Job: hold one end of a swinging axle above a robot's steel floor plate. Two per robot, 240 a year.

Datum is the plate's top face, directly below the axle. The axle is 16 mm in diameter, and its centre is 29 mm up. It runs in a pressed-in flanged bush, 18.04 mm outside and 16 mm long under a 24 × 1 mm flange; the flange faces the wheel. Two M5 × 16 screws come up through the 5 mm plate, 13 mm fore and 13 mm aft of the axle, in line with the middle of the bush. They are tightened with the axle already in place, so that the two bearings line up.

The bush passes on up to 314 N, up or down, and 110 N fore and aft. The axle swings only 9.5° each way. Indoor air, some floor dust.

A plain upright block does this job. It is sawn from 6061 flat bar to 40 × 45 × 16 mm and anodised, with little left to machine.

The thickness equals the bush's length, so the bush is held over all of it. At 314 N the bearing pressure is 314 / (16 × 16) = 1.2 MPa. The seat is drilled and reamed to 18 mm, which gives a 0.04 mm press fit, and one edge is chamfered 0.5 mm to lead the bush in. Seven millimetres of metal remain above the bore.

The foot is 40 mm long, 7 mm beyond each screw. Its threads are 13 mm deep; the screws reach 11 mm into them, over twice their diameter, which suits aluminium. There are no dowels, because the axle itself aligns the two blocks before the screws are tightened.

CAD program (OpenSCAD, mm):

```openscad
// Pivot block. Z runs along its bore toward the wheel, with Y up; the origin is on
// the bore's axis, 29 above the plate's top face. Its screws are tightened with the
// shaft in place.

$fn = 96;

PITCH = 0.8;  // M5
EDGE = 0.5;

WALL = 3;
BAND_Z = [20, 54.5];
BASE_Z = BAND_Z[0] + WALL;
BASE_T = 5;
BASE_TOP = BASE_Z + BASE_T;
PIVOT_Z = 57;
CAP_THREAD = 13;
PIVOT_BLOCK = [40, 45, 16];
BUSH_D = 18;
PIVOT_RISE = PIVOT_Z - BASE_TOP;
PIVOT_BOLT = 13;

eps = 0.01;

function drill_depth(thread) = thread + 3 * PITCH;

// Blind thread that runs up from the origin, with the tap drill's depth beyond.
module tapped(size, thread) {
    translate([0, 0, -eps]) {
        cylinder(d = size, h = thread + eps);
        cylinder(d = size - PITCH, h = drill_depth(thread) + eps);
    }
}

module bore(t) {
    translate([0, 0, -eps])
        cylinder(d = BUSH_D, h = t + 2 * eps);
    translate([0, 0, t - EDGE])
        cylinder(r1 = BUSH_D / 2, r2 = BUSH_D / 2 + EDGE + eps, h = EDGE + eps);
}

module bearing() {
    length = PIVOT_BLOCK[0];
    t = PIVOT_BLOCK[2];

    difference() {
        translate([-length / 2, -PIVOT_RISE, 0])
            cube(PIVOT_BLOCK);
        bore(t);
        for (x = [-PIVOT_BOLT, PIVOT_BOLT])
            translate([x, -PIVOT_RISE, t / 2])
                rotate([-90, 0, 0])
                    tapped(5, CAP_THREAD);
    }
}

bearing();
```
